Front half of a toy robot's round body. Heights from the floor, depths ahead of the seam on its axis, x from its middle; mm.

- Rear shell: 86.4 across at height 17, 80.6 at 44.5, 75.8 at 91. Screws at x ±32.8, height 37.5, and ±31.3, 80.5; sockets 5.05 wide, floors at depth 8.8.
- Cap flange: 66.4 × 1.3, underside at 91.4, with a notch 2.7 wide at the front. Press on the cap 110 N.
- Arms: pegs 7.9, height 52.7, on the seam; flanges 10.2, x 35.1 to 36.4; stubs 7.35, each with a 6 × 1 O-ring at x 34. Pull 90 N.
- Visor: 56.1 × 24.9, centre at 72.
- Light box screws: (24, 86.4), (−24, 57.6), depth 20.
- Buttons: 16.1 × 4.9 at 37.5 and 28.5, flanges at depth 38.2; board screws x ±11.5, height 33, depth 31.3.
- Microphone boot: 7.8 × 3.7, height 19.9, front at depth 40.6.
- Chassis, one way round: screws x ±17, depth 30.5, seats 6.6; notch 2.4 wide at x 24.5.
- Main board, one way round: 1.2 thick, underside at 56.5, front edge at depth 14.5; notch 2.4 wide at x 24.5, as far in as depth 12.4.
- Wheel-cover arches: radius 25.3, centre at 10.7; the covers' flanges reach 1.8 beyond them behind the wall, inner faces 3.4 below the skin.
- Screws: all thread-forming, 2.3 × 8.
- 200,000 yearly.

Nearly every neighbour loads from behind, so the shell is one ABS moulding drawn toward the face, with its bosses, collars and ribs standing along that pull. Only the holes in the chassis lugs lie across it; they need a slide from below.

The wall is 1.8 mm. The screw webs and shoulder ribs start at 1.2 mm. The free-standing fingers start at 1.5 mm, the two ribs at x = 24.5 at 1.6 mm and the shoulders' inner bearings at 2.45 mm, which is thick for this wall and may leave sink marks on the skin: look for them on the first mouldings, and pack longer if they show. Each shoulder is a half bore, 8.15 mm for the peg and 7.6 mm for the stub, which the rear shell completes. The arm's flange lies between the two bearings, so a pull bears on the outer pad. Ribs 6 mm above and below the axis carry it into the wall. The cap's flange stands on a ledge that both shells share, 1.4 mm thick at its root and 2.9 mm wide: 110 N spread round its 207 mm bends it to under 5 N/mm², which ABS bears easily.

The four main bosses are 4.8 mm across and enter the rear shell's sockets, which locates the halves before the screws bite. A lip inside the seam aligns the walls between them. Collars round the button holes guide the caps. Small fingers hold the wheel covers' flanges against the wall, and two ribs at x = 24.5 let chassis and main board in one way round only.

CAD program (FreeCAD, mm):

```python
"""Front shell."""

import math
import FreeCAD as App
import Part
from FreeCAD import Vector

WALL = 1.8
THIN_WALL = 1.5
RIB = 1.2
SEAM = 0.15  # gap between pieces of the skin
DRAFT = 1
DEEP_DRAFT = 0.6
GROOVE_DEPTH = 0.35
SCREW_D = 2.3
PILOT_D = 1.88
BOSS_D, SLIM_BOSS_D = 4.8, 2 * SCREW_D
LEAD_IN = 0.3
SKIRT_Z, WAIST_Z, HEIGHT = 3, 44.5, 99.3
WAIST = (40.3, WAIST_Z)
SKIRT = [(41.6, SKIRT_Z), (42.7, 9), (43.2, 17), (42.4, 27.5), (41.2, 37), WAIST]
BROW = (37.9, 91)
CROWN = (35.3, 93.2)
DOME_R = (CROWN[0] ** 2 + (HEIGHT - CROWN[1]) ** 2) / (2 * (HEIGHT - CROWN[1]))
WAIST_GROOVE = 0.8
SKIRT_RISE, SKIRT_RISE_XS = 1.6, (18, 31)  # the skirt's edge climbs toward the wheel covers
OUTSIDE = 55  # a radius beyond the skin
BULGE = [(SKIRT_Z, 8.6, 44.2), (10, 11, 46), (17.5, 12.6, 46.6), (26, 14.6, 45.5), (33, 16.8, 43.3), (42, 20, 38.8)]
ARCH_R, ARCH_Z = 25.3, 10.7
KEEPERS, KEEPER_H = [(28.4, 24.5, ARCH_Z), (33.4, 15, 30.7)], 2  # fingers behind each wheel cover's flange: x of the face, y of the tip, height
CAP_R = 31.5
CAP_FLANGE_R, CAP_FLANGE_Z, CAP_FLANGE_T = 33.2, 91.4, 1.3
CAP_KEY = 2.4
VISOR_Z, VISOR_W, VISOR_H = 72, 56.4, 25.2
BEVEL_W, BEVEL_H = 59.6, 26.6
EYE_BOARD_Y = 18.5
EYE_SCREWS = [(24, 14.4), (-24, -14.4)]  # from the visor's centre
PANEL_W, PANEL_Z, PANEL_R, PANEL_LINE, PANEL_DEPTH = 20.2, 15.7, 6, 1, 0.55
BUMPER_Z, BUMPER_DIP_Z, BUMPER_DIP_W, BUMPER_W, BUMPER_LINE = 17.5, 13.2, 30.2, 76, 0.6
NOTCH_W, NOTCH_TOP_W, NOTCH_H = 27.6, 22.4, 2.4
DIMPLE_X, DIMPLE_Y, DIMPLE_Z, DIMPLE_R = 16.7, 39.4, 40.5, 2.6  # centre and radius of the ball that shapes each dimple
BUTTON_ZS = (37.5, 28.5)
BUTTON_W = 16
BUTTON_H = 4.8
BUTTON_SEAT_Y = 38.2
BUTTON_STEM = 1.6
BUTTON_PLAY = 0.3
TACT_H = 5
KEY_BOARD_Y = BUTTON_SEAT_Y - BUTTON_STEM - BUTTON_PLAY - TACT_H
KEY_BOARD_Z = sum(BUTTON_ZS) / 2
KEY_SCREW_X = 11.5
MIC_Z, MIC_SLOT, MIC_DISH = 19.9, (3.8, 1.2), (6.6, 3)
MIC_H = 2.7
MIC_SEAT_Y = 40.6
BOOT_D = 7.8
BOOT_FRONT = 1
SHOULDER_X, SHOULDER_Z = 40.4, 52.7
PEG_D, PEG_L, PEG_PLAY, PEG_FLANGE_D, PEG_FLANGE_T = 7.9, 4, 0.25, 10.2, 1.3
STUB_D, PEG_END = 7.35, 8  # behind the flange a stub runs in a second bearing, and carries the friction ring
PEG_BORE_D, STUB_BORE_D = PEG_D + PEG_PLAY, STUB_D + PEG_PLAY
SHOULDER_RIB_DZ, SHOULDER_RIB_L, SHOULDER_RIB_LEAN = 6, 24, 1.5
ORING_LEAD_IN = 0.55  # at the seam, so that the closing shells don't nip the ring
SHELL_SCREWS = [(side * x, z) for x, z in ((32.8, 37.5), (31.3, 80.5)) for side in (1, -1)]
SHELL_JOINT_Y = 8.8
SPIGOT_L = 1.2
WEB_RISE = 1.8  # a web ties each shell screw's boss to the wall, this far above the screw's axis; it clears the wheel cover's flange
LIP_ZS, LIP_H, LIP_LEAD_IN = (60.5, 75), 2, 0.4
CHASSIS_SCREW = (17, 30.5)
CHASSIS_RIM_Z = 6.6
LUG_H = 8.3
CLOCK_X = 24.5
CLOCK_W = 1.6
CHASSIS_CLOCK, BOARD_CLOCK = (28.6, 4.9, 4), (12.8, 55, 4)  # y of each rib's tip, its lower edge, its height
CHASSIS_SCREWS = [(a * CHASSIS_SCREW[0], b * CHASSIS_SCREW[1]) for b in (-1, 1) for a in (1, -1)]


def slope(length, draft=DRAFT):
    return length * math.tan(math.radians(draft))


def front(y, x=0, z=0):
    """Turns +z outward and moves the origin to an upright plane, y ahead of the barrel's axis."""
    return App.Placement(Vector(x, -y, z), App.Rotation(Vector(1, 0, 0), 90)).toMatrix()


def polygon(points):
    return Part.makePolygon(points + points[:1])


def frame(width, height, y, x=0, z=0):
    """An upright rectangle round (x, z), y ahead of the barrel's axis."""
    w, h = width / 2, height / 2
    return polygon([Vector(x + a * w, -y, z + b * h) for a, b in ((-1, -1), (1, -1), (1, 1), (-1, 1))])


def slot(width, height, y, z):
    """An upright slot with round ends, y ahead of the barrel's axis."""
    run, r = (width - height) / 2, height / 2
    a, b = Vector(run, -y, z + r), Vector(-run, -y, z + r)
    c, d = Vector(-run, -y, z - r), Vector(run, -y, z - r)
    return Part.Wire([
        Part.LineSegment(a, b).toShape(),
        Part.Arc(b, Vector(-run - r, -y, z), c).toShape(),
        Part.LineSegment(c, d).toShape(),
        Part.Arc(d, Vector(run + r, -y, z), a).toShape(),
    ])


def outward(wire, length):
    return Part.Face(wire).extrude(Vector(0, -length, 0))


def turned(profile):
    """A solid of revolution about the barrel's axis, from the corners (r, z) of its profile."""
    face = Part.Face(polygon([Vector(r, 0, z) for r, z in profile]))
    return face.revolve(Vector(0, 0, 0), Vector(0, 0, 1), 360)


def spline(points):
    curve = Part.BSplineCurve()
    curve.interpolate(points)
    return curve


def head_radius(z):
    return WAIST[0] + (BROW[0] - WAIST[0]) * (z - WAIST_Z) / (BROW[1] - WAIST_Z)


def skirt_radius(z):
    curve = spline([Vector(r, 0, height) for r, height in SKIRT])
    return curve.intersectCS(Part.Plane(Vector(0, 0, z), Vector(0, 0, 1)))[0][0].X


def barrel(inset=0):
    """The round body, inset below its skin."""
    skirt = [Vector(r - inset, 0, z) for r, z in SKIRT]
    brow = Vector(BROW[0] - inset, 0, BROW[1] - 0.4 * inset)
    crown = Vector(CROWN[0] - 0.5 * inset, 0, CROWN[1] - 0.9 * inset)
    top = Vector(0, 0, HEIGHT - inset)
    chord, r = top - crown, DOME_R - inset
    rise = r - math.sqrt(r**2 - (chord.Length / 2) ** 2)
    middle = (crown + top) * 0.5 + Vector(chord.z, 0, -chord.x) * (rise / chord.Length)
    profile = Part.Wire([
        Part.makePolygon([top, Vector(0, 0, SKIRT_Z), skirt[0]]),
        spline(skirt).toShape(),
        Part.makePolygon([skirt[-1], brow, crown]),
        Part.Arc(crown, middle, top).toShape(),
    ])
    return Part.Face(profile).revolve(Vector(0, 0, 0), Vector(0, 0, 1), 360)


def bulge(inset=0):
    """The swelling over the wheel at -x."""
    rings = [Part.Wire([Part.makeCircle(apex - centre - inset, Vector(-centre, 0, z))]) for z, centre, apex in BULGE]
    return Part.makeLoft(rings, True, False, False, 8)


def skin(inset=0):
    swelling = bulge(inset)
    opposite = swelling.rotated(Vector(0, 0, 0), Vector(0, 0, 1), 180)
    return barrel(inset).fuse(opposite).fuse(swelling)


def arch():
    """Outline of a wheel cover, seen from the side."""
    r = ARCH_R
    start, end = Vector(-OUTSIDE, -r, ARCH_Z), Vector(-OUTSIDE, r, ARCH_Z)
    return Part.Face(Part.Wire([
        Part.makePolygon([start, Vector(-OUTSIDE, -r, 0), Vector(-OUTSIDE, r, 0), end]),
        Part.Arc(end, Vector(-OUTSIDE, 0, ARCH_Z + r), start).toShape(),
    ]))


def waist_groove():
    r, half = WAIST[0], WAIST_GROOVE / 2
    return turned([
        (r - GROOVE_DEPTH, WAIST_Z + half / 2),
        (r - GROOVE_DEPTH, WAIST_Z - half / 2),
        (r + GROOVE_DEPTH, WAIST_Z - 1.5 * half),
        (r + GROOVE_DEPTH, WAIST_Z + 1.5 * half),
    ])


def layer(outline, inner, form=barrel):
    """What lies within an upright outline and outside that depth below the skin."""
    return outward(outline, OUTSIDE).cut(form(inner))


def skirt_relief():
    """What is cut from the skirt's edge on both sides."""
    (start, end), top = SKIRT_RISE_XS, SKIRT_Z + SKIRT_RISE
    corners = [(start, SKIRT_Z), (start, 0), (OUTSIDE, 0), (OUTSIDE, top), (end, top)]
    relief = Part.Face(polygon([Vector(x, -OUTSIDE, z) for x, z in corners])).extrude(Vector(0, 2 * OUTSIDE, 0))
    return relief.fuse(relief.mirror(Vector(0, 0, 0), Vector(1, 0, 0)))


def finger(x, tip, z, width, height, length):
    """A rib that stands on a shell's wall along the pull; its tip lies that far ahead of the seam."""
    grow = 2 * slope(length, DEEP_DRAFT)
    return Part.makeLoft([frame(width, height, tip, x, z), frame(width + grow, height + grow, tip + length, x, z)], True)


def post(diameter, length, draft=DRAFT):
    """A round boss or pin with draft: its tip at the origin, its root toward +z."""
    return Part.makeCone(diameter / 2, diameter / 2 + slope(length, draft), length)


def pilot(depth):
    """A hole with a lead-in: its mouth at the origin, its floor toward +z."""
    hole = Part.makeCone(PILOT_D / 2, PILOT_D / 2 - slope(depth, DEEP_DRAFT), depth)
    return hole.fuse(Part.makeCone(PILOT_D / 2 + LEAD_IN, PILOT_D / 2 - 0.05, LEAD_IN + 0.05))


def window_bevel():
    """The bevel round the visor, which follows the barrel's curve."""

    def rim(width, height, depth):
        run, r = (width - height) / 2, height / 2
        arc = [(run + r * math.sin(math.radians(a)), r * math.cos(math.radians(a))) for a in range(0, 181, 15)]
        line = [(run * (1 - k / 4), -r) for k in range(9)]
        sides = [arc, line, [(-x, -z) for x, z in arc], [(-x, -z) for x, z in line]]
        return Part.Wire([spline([Vector(x, -depth(x, VISOR_Z + z), VISOR_Z + z) for x, z in side]).toShape() for side in sides])

    def under(inset):
        return lambda x, z: math.sqrt((head_radius(z) - inset) ** 2 - x**2)

    inner = (VISOR_W - 0.4, VISOR_H - 0.3)
    rims = [rim(BEVEL_W, BEVEL_H, lambda x, z: OUTSIDE), rim(BEVEL_W, BEVEL_H, under(-0.3)), rim(*inner, under(1.3)), rim(*inner, lambda x, z: 10)]
    return Part.makeLoft(rims, True, True)


def half_shell():
    """What the front and the rear shell have in common; it faces -y."""
    seat_x = SHOULDER_X - PEG_L + SEAM
    stub_in, stub_out = SHOULDER_X - PEG_END + 0.1, SHOULDER_X - PEG_L - PEG_FLANGE_T - SEAM
    # Ring with the groove that traps the cap's flange
    ledge = CAP_FLANGE_Z - RIB - SEAM
    ring = turned([(CAP_R - 1, ledge + 0.1), (BROW[0], ledge - 0.6), (BROW[0], HEIGHT), (CAP_R - 1, HEIGHT)])
    parts = []
    # Shoulder pads
    for side in (1, -1):
        x = side * (seat_x + 3)
        parts.append(Part.makeLoft([
            frame(6, PEG_FLANGE_D + 1, 0, x, SHOULDER_Z),
            frame(6 + 2 * slope(16), PEG_FLANGE_D + 1 + 2 * slope(16), 16, x, SHOULDER_Z),
        ], True))
    # Inner bearings of the shoulders; each arm's flange lies between bearing and pad
    for side in (1, -1):
        parts.append(finger(side * (stub_in + stub_out) / 2, 0, SHOULDER_Z, stub_out - stub_in, 2 * SHOULDER_RIB_DZ, SHOULDER_RIB_L))
    # Ribs that spread a pull on the arm into the wall
    for side in (1, -1):
        for z in (SHOULDER_Z - SHOULDER_RIB_DZ, SHOULDER_Z + SHOULDER_RIB_DZ):
            parts.append(Part.makeLoft([
                frame(10, RIB + 2 * slope(reach, DEEP_DRAFT), reach, side * (stub_in + 4.5 - lean), z)
                for reach, lean in ((0, 0), (SHOULDER_RIB_L, SHOULDER_RIB_LEAN))
            ], True))
    # Lugs for the chassis screws
    for x, y in CHASSIS_SCREWS[:2]:
        sections = []
        for reach in (0, 14):
            height = LUG_H + slope(reach)
            sections.append(frame(BOSS_D + 2 * slope(reach), height, -y - BOSS_D / 2 + reach, x, CHASSIS_RIM_Z + height / 2))
        parts.append(Part.makeLoft(sections, True))
    inside = ring.multiFuse(parts).common(barrel(WALL / 2))

    shell = skin().cut(skin(WALL)).fuse(inside)
    shell = shell.cut(waist_groove())
    shell = shell.cut(arch().extrude(Vector(2 * OUTSIDE, 0, 0)))
    shell = shell.cut(cap_opening())
    shell = shell.cut(skirt_relief())
    shell = shell.cut(shoulder_bores())
    shell = shell.cut(lug_cores())
    return shell.common(Part.makeBox(2 * OUTSIDE, OUTSIDE, 2 * OUTSIDE, Vector(-OUTSIDE, -OUTSIDE, 0)))


def shoulder_bores():
    """The bores for both arms' pegs and stubs, and the lead-in for the friction rings."""
    step, mouth = SHOULDER_X - PEG_L - PEG_FLANGE_T / 2, STUB_BORE_D / 2 + ORING_LEAD_IN
    bores = Part.makeCylinder(STUB_BORE_D / 2, 2 * step, Vector(-step, 0, SHOULDER_Z), Vector(1, 0, 0))
    corners = [(0, mouth), (-1, mouth - 1), (-1, 1 - mouth), (0, -mouth), (1, 1 - mouth), (1, mouth - 1)]
    lead_in = Part.Face(polygon([Vector(-step, y, SHOULDER_Z + z) for y, z in corners])).extrude(Vector(2 * step, 0, 0))
    bores = bores.fuse(lead_in)
    for side in (1, -1):
        bores = bores.fuse(Part.makeCylinder(PEG_BORE_D / 2, OUTSIDE - step, Vector(side * step, 0, SHOULDER_Z), Vector(side, 0, 0)))
    return bores


def cap_opening():
    low, high, r = CAP_FLANGE_Z - 0.1, CAP_FLANGE_Z + CAP_FLANGE_T + 0.1, CAP_FLANGE_R + SEAM
    return turned([(0, low - 0.3), (CAP_R - 2, low - 0.3), (r, low), (r, high), (CAP_R, high + 0.15), (CAP_R, HEIGHT + 20), (0, HEIGHT + 20)])


def lug_cores():
    """The pilot hole in each chassis lug, and the pocket that keeps the lug from marking the skin."""
    cores = []
    for x, y in CHASSIS_SCREWS[:2]:
        cores.append(pilot(LUG_H - 1.2).translated(Vector(x, y, CHASSIS_RIM_Z)))
        down = App.Placement(Vector(x, y - 3.8, CHASSIS_RIM_Z + LUG_H - 1.2), App.Rotation(Vector(1, 0, 0), 180))
        cores.append(post(2.6, LUG_H - 1.2).transformed(down.toMatrix()))
    return cores[0].multiFuse(cores[1:])


def screw_webs(screws, start):
    """The webs of those shell screws, from that far ahead of the seam."""
    return [finger(x + math.copysign(4.5, x), start, z + WEB_RISE, 9, RIB, 22 - start) for x, z in screws]


def panel_groove():
    """A V groove in the shape of a U, which follows the chest's curve."""
    run, knee = PANEL_W / 2 - PANEL_R, PANEL_Z + PANEL_R
    half = [(0, PANEL_Z, 0)]
    half += [(run + PANEL_R * math.sin(math.radians(a)), knee - PANEL_R * math.cos(math.radians(a)), a) for a in range(0, 91, 10)]
    half += [(PANEL_W / 2, knee + (WAIST_Z - 0.1 - knee) * k / 4, 90) for k in range(1, 5)]
    sections = []
    for x, z, a in [(-x, z, -a) for x, z, a in half[:0:-1]] + half:
        surface = math.sqrt(skirt_radius(z) ** 2 - x**2)
        sin, cos = math.sin(math.radians(a)), math.cos(math.radians(a))
        vee = ((-PANEL_LINE, -PANEL_DEPTH), (0, PANEL_DEPTH), (PANEL_LINE, -PANEL_DEPTH))
        sections.append(polygon([Vector(x + across * sin, depth - surface, z - across * cos) for across, depth in vee]))
    return Part.makeLoft(sections, True, True)


def bumper_line():
    """Outline of the line across the bumper, which dips below the chest panel."""
    run, knee, end = BUMPER_DIP_W / 2 - PANEL_R, BUMPER_DIP_Z + PANEL_R, BUMPER_W / 2

    def border(grow):
        """One border of the line, from -x to +x."""
        r, z = PANEL_R + grow, BUMPER_Z - grow
        first = math.asin((knee - z) / r)
        middle = (first + math.pi / 2) / 2
        corner_x, bend_x, bend_z = run + r * math.cos(first), run + r * math.cos(middle), knee - r * math.sin(middle)
        left, right = Vector(-corner_x, 0, z), Vector(corner_x, 0, z)
        low_left, low_right = Vector(-run, 0, knee - r), Vector(run, 0, knee - r)
        return [
            Part.LineSegment(Vector(-end, 0, z), left).toShape(),
            Part.Arc(left, Vector(-bend_x, 0, bend_z), low_left).toShape(),
            Part.LineSegment(low_left, low_right).toShape(),
            Part.Arc(low_right, Vector(bend_x, 0, bend_z), right).toShape(),
            Part.LineSegment(right, Vector(end, 0, z)).toShape(),
        ]

    low, high = BUMPER_Z - BUMPER_LINE / 2, BUMPER_Z + BUMPER_LINE / 2
    edges = border(BUMPER_LINE / 2)
    edges.append(Part.LineSegment(Vector(end, 0, low), Vector(end, 0, high)).toShape())
    edges += border(-BUMPER_LINE / 2)[::-1]
    edges.append(Part.LineSegment(Vector(-end, 0, high), Vector(-end, 0, low)).toShape())
    return Part.Wire(edges)


def button_holes():
    width, height, taper = BUTTON_W + 0.5, BUTTON_H + 0.5, 2 * slope(8)
    return [
        Part.makeLoft([slot(width, height, BUTTON_SEAT_Y, z), slot(width - taper, height - taper, BUTTON_SEAT_Y + 8, z)], True)
        for z in BUTTON_ZS
    ]


# Bosses for the shell screws, the light box and the key board
parts = [post(BOSS_D, 22, DEEP_DRAFT).transformed(front(SHELL_JOINT_Y, x, z)) for x, z in SHELL_SCREWS]
parts += screw_webs(SHELL_SCREWS, SHELL_JOINT_Y + SPIGOT_L + 2 * SEAM)
parts += [post(SLIM_BOSS_D, 14).transformed(front(EYE_BOARD_Y + THIN_WALL, x, VISOR_Z + z)) for x, z in EYE_SCREWS]
parts += [post(BOSS_D, 12).transformed(front(KEY_BOARD_Y, x, KEY_BOARD_Z)) for x in (KEY_SCREW_X, -KEY_SCREW_X)]
# Collars that guide the buttons, and the microphone's pocket
parts += [outward(slot(BUTTON_W + 2.6, BUTTON_H + 2.6, BUTTON_SEAT_Y, z), 6) for z in BUTTON_ZS]
parts.append(post(BOOT_D + 2, 7).transformed(front(MIC_SEAT_Y - MIC_H - BOOT_FRONT, z=MIC_Z)))
# Lip inside the seam
for side in (1, -1):
    sections = []
    for reach in (0, 12):
        edge = [(head_radius(z) - WALL - THIN_WALL - slope(reach), z + way * slope(reach)) for z, way in zip(LIP_ZS, (-1, 1))]
        corners = [edge[0], (WAIST[0], edge[0][1]), (WAIST[0], edge[1][1]), edge[1]]
        sections.append(polygon([Vector(side * r, -reach, z) for r, z in corners]))
    parts.append(Part.makeLoft(sections, True))
# Key for the cap
parts.append(Part.makeBox(CAP_KEY, 2.5, CAP_FLANGE_T + 1, Vector(-CAP_KEY / 2, -(CAP_R + 0.2) - 2.5, CAP_FLANGE_Z - 0.5)))
# Keepers that hold each wheel cover's flange against the wall
for side in (1, -1):
    for x, tip, z in KEEPERS:
        parts.append(finger(side * (x - THIN_WALL / 2), tip, z, THIN_WALL, KEEPER_H, 14))
# Ribs that clock the chassis and the main board
for tip, low, height in (CHASSIS_CLOCK, BOARD_CLOCK):
    parts.append(finger(CLOCK_X, tip, low + height / 2, CLOCK_W, height, 24))
inside = parts[0].multiFuse(parts[1:]).common(barrel(WALL / 2))

shell = half_shell().fuse(inside)
for side in (1, -1):
    sections = []
    for y, gap in ((0, SEAM), (-LIP_H, SEAM + LIP_LEAD_IN)):
        edge = [(head_radius(z) - WALL, z) for z in LIP_ZS]
        corners = [(r - THIN_WALL, z) for r, z in edge[::-1]] + [(r - gap, z) for r, z in edge]
        sections.append(polygon([Vector(side * r, -y, z) for r, z in corners]))
    shell = shell.fuse(Part.makeLoft(sections, True))
shell = shell.removeSplitter()

# Window, styling lines, dimples and the notch in the skirt
shell = shell.cut(window_bevel())
shell = shell.cut(outward(slot(VISOR_W, VISOR_H, 15, VISOR_Z), OUTSIDE))
shell = shell.cut(panel_groove())
shell = shell.cut(layer(slot(*MIC_DISH, 0, MIC_Z), GROOVE_DEPTH))
shell = shell.cut(layer(bumper_line(), GROOVE_DEPTH, form=skin))
for x in (DIMPLE_X, -DIMPLE_X):
    shell = shell.cut(Part.makeSphere(DIMPLE_R, Vector(x, -DIMPLE_Y, DIMPLE_Z)))
notch = [(-NOTCH_W / 2, 0), (NOTCH_W / 2, 0), (NOTCH_TOP_W / 2, NOTCH_H), (-NOTCH_TOP_W / 2, NOTCH_H)]
shell = shell.cut(outward(polygon([Vector(x, -30, SKIRT_Z + z) for x, z in notch]), 20))
# Buttons and microphone
for hole in button_holes():
    shell = shell.cut(hole)
inward = App.Placement(Vector(0, -MIC_SEAT_Y, MIC_Z), App.Rotation(Vector(1, 0, 0), -90))
shell = shell.cut(post(BOOT_D - 0.2, 5, DEEP_DRAFT).transformed(inward.toMatrix()))
shell = shell.cut(outward(slot(*MIC_SLOT, MIC_SEAT_Y, MIC_Z), 5))
# Pilot holes
for y, x, z in [(SHELL_JOINT_Y, x, z) for x, z in SHELL_SCREWS] + [(EYE_BOARD_Y + THIN_WALL, x, VISOR_Z + z) for x, z in EYE_SCREWS]:
    floor = math.sqrt((head_radius(z) - THIN_WALL) ** 2 - (abs(x) + PILOT_D / 2) ** 2)
    shell = shell.cut(pilot(floor - y).transformed(front(y, x, z)))
for x in (KEY_SCREW_X, -KEY_SCREW_X):
    shell = shell.cut(pilot(7).transformed(front(KEY_BOARD_Y, x, KEY_BOARD_Z)))

result = shell
Part.show(result)
```
